- Job: the tub under a patrol robot's base plate. It carries the battery and keeps rain out of the electronics above.
- Datum: middle of the plate's underside; x across, y to the rear.
- Plate: M5 threads at x ±94, y ±170 and ±255.
- Battery: 152 wide, 90 high, 510 long, 14.5 kg. It slides in from the rear on two strips, 25 x 2 and 500 long, at x ±55, with its rear face at y 277.
- At y −272 a flat plate closes the front end, and at y 272 a flat frame surrounds the battery's opening; both joints are watertight and for good.
- Down to 130 below the plate, the wheel drives swing to within 104 of the middle plane; lower down they pass under the tub, to within 76.
- Load: the battery under a 3 g jolt.
- Outdoors, stones and spray from below.
- 100 a year.

The battery needs a long, tight trough with open ends, so one folded sheet does it: floor, two sides and two outward flanges, with no seam along its length. I laser-cut and fold 2 mm 5052, which takes 2 mm inside bends and welds well to the end pieces.

The tub is 164 wide outside and 160 inside, which leaves 4 mm beside the pack. It is 128 deep, just above the passing drives. The flanges reach x ±102, inside the 104 limit, and their eight 5.5 mm holes sit far enough from the bend for an M5 head to lie flat.

At 3 g each strip presses with 14.5 × 9.81 × 3 / 2 = 213 N over 500 mm, 25 mm from the wall. That bends the floor to about 0.43 × 25 / (2² / 6) = 16 MPa. The flanges run the full 544 mm, so a bead of sealant against the plate is unbroken along each side.

The model, in CadQuery:

```python
"""Keel. z = 0 is the ground; the plate's underside lies at z = 318."""

import cadquery as cq

CLEAR = {3: 3.4, 4: 4.5, 5: 5.5, 6: 6.6, 8: 9}


def four(x, y):
    return [(sx * x, sy * y) for sx in (1, -1) for sy in (1, -1)]


PLATE_Z = 318
SHEET_T, SHEET_R = 2, 2
SET_BACK = SHEET_T + SHEET_R
BELLY_Z = 190
KEEL_X = 82
KEEL_Y = 272
KEEL_SCREWS = four(94, 170) + four(94, 255)

t, r = SHEET_T, SHEET_R
x, low, high = KEEL_X - SET_BACK, BELLY_Z + SET_BACK, PLATE_Z - SET_BACK
flange = KEEL_X + r

keel = (
    cq.Workplane("XZ")
    .moveTo(0, BELLY_Z)
    .lineTo(x, BELLY_Z)
    .tangentArcPoint((KEEL_X, low), relative=False)
    .lineTo(KEEL_X, high)
    .tangentArcPoint((flange, PLATE_Z - t), relative=False)
    .lineTo(flange + 18, PLATE_Z - t)
    .lineTo(flange + 18, PLATE_Z)
    .lineTo(flange, PLATE_Z)
    .tangentArcPoint((KEEL_X - t, high), relative=False)
    .lineTo(KEEL_X - t, low)
    .tangentArcPoint((x, BELLY_Z + t), relative=False)
    .lineTo(0, BELLY_Z + t)
    .close()
    .extrude(KEEL_Y, both=True)
    .mirror("YZ", union=True)
    .copyWorkplane(cq.Workplane("XY", origin=(0, 0, PLATE_Z)))
    .pushPoints(KEEL_SCREWS)
    .hole(CLEAR[5], t)
)

result = keel
```
